This is the front leg of a folding chair, and it runs on upward to carry the backrest. Measured from its lower end, a cross tube is welded to its inner side at 184 mm, and 6.2 mm rivet shoulders pass through it sideways at 434 mm (seat rail) and 476 mm (link). The backrest covers it from 768 to 866 mm and is held by a 4 mm blind rivet from the rear at 830 mm. A foot plugs into the lower end and needs a 4.5 mm hole in the rear wall at 23.5 mm.

Open, it leans back 26°. The floor pushes up with 600 N, 16 mm below its end, and a sitter leans back with 200 N at up to 1,011 mm, against a rear support at about 618 mm. It may be at most 30 mm wide. It is used outdoors; 400,000 a year are needed.

Bending at the seat pivot settles the section. Across the leg the floor pushes 600 N x sin 26° = 262 N, and 450 mm of lever makes 118 Nm. A 25 x 1.2 mm round tube has a modulus of 510 mm³, so it sees 230 MPa against 355 for S355 steel. Leaning adds a separate case: 200 N x 393 mm = 79 Nm, or 154 MPa.

The leg stays straight and 866 mm long, so it needs only sawing and drilling. Both pivot holes run sideways through the tube, near the neutral axis, where they cost almost no bending strength. They are 6.5 mm, because 80 µm of powder coat takes up about half of the play on a 6.2 mm shoulder. The 4.5 mm hole for the foot and the 4.3 mm hole for the backrest's rivet go through one wall only, on the same side. One jig drills all four, which holds the pitch of the pivots.

CAD program (OpenSCAD, mm):

```openscad
// Upright.

$fn = 96;

LEG_D = 25;
LEG_WALL = 1.2;
UPRIGHT_Z = 137;  // height of its lower end in the folded chair, where A, D and BACK_Z are heights too
UPRIGHT_L = 866;  // its length
A = 613;  // pivot of the link
D = 571;  // pivot of the seat rail
PIVOT_HOLE = 6.5;
BACK_Z = 905;
POP_Z = 62;
POP_HOLE = 4.3;
PIP_Z = 23.5;
PIP_HOLE = 4.5;
UPRIGHT_PIVOTS = [A - UPRIGHT_Z, D - UPRIGHT_Z];
UPRIGHT_HOLES = [[PIP_HOLE, PIP_Z], [POP_HOLE, BACK_Z + POP_Z - UPRIGHT_Z]];
eps = 0.01;

module leg(length, pivots, wall_holes) {
    difference() {
        cylinder(d = LEG_D, h = length);
        translate([0, 0, -eps])
            cylinder(d = LEG_D - 2 * LEG_WALL, h = length + 2 * eps);
        for (z = pivots)
            translate([0, 0, z])
                rotate([0, 90, 0])
                    cylinder(d = PIVOT_HOLE, h = 2 * LEG_D, center = true);
        for (hole = wall_holes)
            translate([0, 0, hole[1]])
                rotate([-90, 0, 0])
                    cylinder(d = hole[0], h = LEG_D);
    }
}

leg(UPRIGHT_L, UPRIGHT_PIVOTS, UPRIGHT_HOLES);
```
